This member runs along the side of a vehicle's welded frame and carries the battery and electronics shelves. Datum: the front post's rear face, at 186 mm above the floor.
- It spans between two square posts of 31.75 mm, whose facing sides are 572.25 mm apart. Its outer face must be level with theirs.
- Shelf bearers meet its inner side at 24, 264 and 320 mm from the datum, each 31.75 mm square and level with it.
- Half of a 22 kg battery hangs on the first two; allow three times its weight for floor shocks.
- A thin skirt panel lies against its outer face and is held by M4 screws at 49.1 and 384.1 mm, removed often.
- 120 a year, painted frame, indoors.

The load is small. A quarter of the battery, tripled, is 162 N at 264 mm, and as much again at 24 mm; together they make about 25 N m. Square tube of 31.75 mm with 2 mm wall and rounded corners has a section modulus of 2,120 mm³, so that is 12 MPa. The size comes from the joints: with the posts' own section, all faces meet level and straight saw cuts are enough.

The tube is S235, sawn to 572.25 mm and welded between the posts.

A 2 mm wall holds fewer than three turns of an M4 thread, too few for screws that come out often. The outer wall therefore has two 6 mm holes for blind rivet nuts, each with a 0.5 mm countersink so that the nut's head lies flush under the skirt. They are drilled after welding, when the frame has stopped moving.

CAD program (OpenSCAD, mm):

```openscad
// Long rail, stood on its front end: z = 0 is the front post's rear face, and +x is the outer side.

$fn = 96;
eps = 0.01;

TUBE = 31.75;
TUBE_WALL = 2;
TUBE_R = 3;
RIVET_NUT_HOLE = 6;  // for an M4 blind rivet nut
RIVET_NUT_SINK = 0.5;
SKIRT_SCREWS_Y = [-335, 0];
POST_Y = 400;
MID_POST_Y = 204;

length = POST_Y + MID_POST_Y - TUBE;
nuts = [for (y = SKIRT_SCREWS_Y) y + POST_Y - TUBE / 2];

hole = RIVET_NUT_HOLE / 2;

module rounded_square(size, r) {
    offset(r = r)
        square(size - 2 * r, center = true);
}

// A countersunk hole that goes down from z = 0.
module countersunk_hole(r, sink, depth) {
    rotate_extrude()
        polygon([
            [0, -depth],
            [r, -depth],
            [r, -sink],
            [r + sink + eps, eps],
            [0, eps]
        ]);
}

difference() {
    linear_extrude(length)
        difference() {
            rounded_square(TUBE, TUBE_R);
            rounded_square(TUBE - 2 * TUBE_WALL, TUBE_R - TUBE_WALL);
        }
    for (z = nuts)
        translate([TUBE / 2, 0, z])
            rotate([0, 90, 0])
                countersunk_hole(hole, RIVET_NUT_SINK, 2 * TUBE_WALL);
}
```
